Something has to hold the output bearing in each ankle drive of a walking robot. The housing's front face is zero, forward positive.

The crossed-roller bearing, 90 × 106 × 8 mm, sits in an 8 mm deep seat, so its outer ring may lie up to 0.075 mm below the face. A peelable shim, 101 mm inside and 105.8 mm outside, goes on that ring to make up the difference. It is 0.3 mm thick as bought and peels in steps of 0.025 mm. Round it the face is about 124 mm across, with eight M4 threads on a 115 mm circle, the first at 22.5°. In the middle turns a flange 95 mm across. From +6 mm upward a crank sweeps over everything out to 74 mm radius. A rod pulls on that crank with up to 5.9 kN, 39 mm in front of the bearing's middle.

Eight a year, for dry indoor use.

The rod tilts the bearing with 5.9 kN × 39 mm = 230 N m. Spread over eight screws on 115 mm, the worst one sees 4 × 230 / (8 × 0.115) = 1.0 kN.

A flat ring does the job, turned from 7075 aluminium and drilled in a jig. It is 124 mm outside and 101 mm inside, so it covers the edge of the bearing's outer ring and stays 3 mm clear of the flange. It is 3 mm thick. The load acts about 6 mm inside the screws and bends each 45 mm stretch to about 100 MPa. Button heads add 2.2 mm, which leaves 0.8 mm under the crank.

The underside has a recess 0.2 mm deep and 106.4 mm across for the shim. The ring itself lies flat on the housing, and the peeled shim alone sets how hard the bearing is nipped.

The model, in build123d:

```python
"""Small bearing retainer."""

import math
from dataclasses import dataclass
from build123d import *

LEAD_IN = 0.4  # chamfer on the edges of the rim and the bore
CLAMP_GAP = 0.2  # depth of the recess for the shim
CLEAR = {3: 3.4, 4: 4.5, 5: 5.5, 6: 6.6, 8: 9}
SUN_TEETH, WHEEL_TEETH, PLANETS = 30, 24, 3  # a 3K compound planetary train
FIXED_TEETH = SUN_TEETH + 2 * WHEEL_TEETH
FLOAT = 0.5  # end play between parts that turn past each other
ROLLER_SECTION = 8
ROLLER_SHOULDER = 2.5
WEB_T = 3
FLANGE_SPIGOT = 2
CARRIER_T = 4
CARRIER_RIM = 7
POST_SPREAD = 10
HUB_SEAT_L = 11


@dataclass(frozen=True)
class Gearing:
    """One size of reducer, with its output bearing and flange."""

    name: str
    module: float
    pinion_teeth: int
    pinion_w: float
    wheel_w: float
    shank_d: float
    roller_bore: float
    ring_d: float
    nose_d: float
    face: float
    link_screw: int
    link_circle: tuple
    flange_screw: int
    flange_circle: tuple
    nose_circle: tuple
    dowel_circle: tuple
    flange_dowels: tuple
    link_dowels: tuple
    retainer_t: float = 3
    hollow: tuple = ()  # a pocket in the flange's back: its diameter, and the height of its floor

    output_teeth = property(lambda g: SUN_TEETH + WHEEL_TEETH + g.pinion_teeth)
    carrier_ratio = property(lambda g: 1 / (1 - FIXED_TEETH * g.pinion_teeth / (WHEEL_TEETH * g.output_teeth)))
    planet_ratio = property(lambda g: -g.carrier_ratio * FIXED_TEETH / WHEEL_TEETH)
    ratio = property(lambda g: g.carrier_ratio * (1 + FIXED_TEETH / SUN_TEETH))  # 19.2 to 1 with pinions of 18 teeth, 40 to 1 with 21
    sun_d = property(lambda g: g.module * (SUN_TEETH + 2))
    orbit = property(lambda g: g.module * (SUN_TEETH + WHEEL_TEETH) / 2)
    carrier_r = property(lambda g: g.orbit + CARRIER_RIM)
    roller_od = property(lambda g: g.roller_bore + 2 * ROLLER_SECTION)
    retainer_bore = property(lambda g: g.roller_od - 2 * ROLLER_SHOULDER)
    web_bore = property(lambda g: g.ring_d - 20)
    carrier_front = property(lambda g: -FLANGE_SPIGOT - FLOAT)
    planet_front = property(lambda g: g.carrier_front - CARRIER_T - FLOAT)
    planet_step = property(lambda g: g.planet_front - g.pinion_w)
    planet_back = property(lambda g: g.planet_step - g.wheel_w)
    web_front = property(lambda g: g.planet_back - FLOAT)
    web_back = property(lambda g: g.web_front - WEB_T)
    sun_back = property(lambda g: g.web_front - FLOAT)
    hub_back = property(lambda g: g.sun_back - HUB_SEAT_L)
    pin_circle = property(lambda g: (2 * g.orbit, PLANETS, 0))
    post_screws = property(lambda g: (2 * g.orbit, PLANETS, 180 / PLANETS + POST_SPREAD))
    post_dowels = property(lambda g: (2 * g.orbit, PLANETS, 180 / PLANETS - POST_SPREAD))


SMALL = Gearing("Small", module=1, pinion_teeth=18, pinion_w=9, wheel_w=7, shank_d=15, roller_bore=90, ring_d=97, nose_d=124, face=6, link_screw=5, link_circle=(60, 6, 30),
                flange_screw=4, flange_circle=(82, 6, 0), nose_circle=(115, 8, 22.5), dowel_circle=(89, 2, 90), flange_dowels=(82, 2, 30), link_dowels=(50, 2, 0))


def polar(radius, angle):
    return radius * math.cos(math.radians(angle)), radius * math.sin(math.radians(angle))


def circle_points(diameter, count, first):
    return [polar(diameter / 2, first + k * 360 / count) for k in range(count)]


def top(z):
    """The face at height z that looks up. Points on it are (x, y)."""
    return lambda x, y: Plane((x, y, z), (1, 0, 0), (0, 0, 1)).location


def drill(face, points, diameter, depth):
    with Locations(*[face(*p) for p in points]):
        Cylinder(diameter / 2, depth, align=(Align.CENTER, Align.CENTER, Align.MAX), mode=Mode.SUBTRACT)


def turned(outside, inside=(), lead=LEAD_IN, mode=Mode.ADD, at=Location()):
    """A stepped round body about z. Steps are (diameter, from, to), listed from the top down; outer corners are chamfered."""
    bore = inside or [(0, outside[0][1], outside[-1][2])]
    path = [(d / 2, z) for d, a, b in outside for z in (a, b)] + [(d / 2, z) for d, a, b in bore[::-1] for z in (b, a)]
    outline = []
    for before, corner, after in zip(path[-1:] + path, path, path[1:] + path):
        come, go = Vector(corner) - Vector(before), Vector(after) - Vector(corner)
        if lead and corner[0] and come.cross(go).Z < 0 and min(come.length, go.length) > 2.4 * lead:
            outline += [Vector(corner) - come.normalized() * lead, Vector(corner) + go.normalized() * lead]
        else:
            outline.append(Vector(corner))
    with BuildSketch(Plane.XZ) as section:
        Polygon(*outline[::-1], align=None)
    revolve(at * section.sketch, Axis.Z.located(at), mode=mode)


def clamping_ring(g, height):
    """It is screwed down flat on the housing. A shim in its recess, peeled to the measured bearing, nips the outer ring by 0.03."""
    turned([(g.nose_d, height, 0)], [(g.retainer_bore, height, CLAMP_GAP), (g.roller_od + 0.4, CLAMP_GAP, 0)])


with BuildPart() as retainer:
    clamping_ring(SMALL, SMALL.retainer_t)
    drill(top(SMALL.retainer_t), circle_points(*SMALL.nose_circle), CLEAR[4], SMALL.retainer_t)

result = retainer.part
```
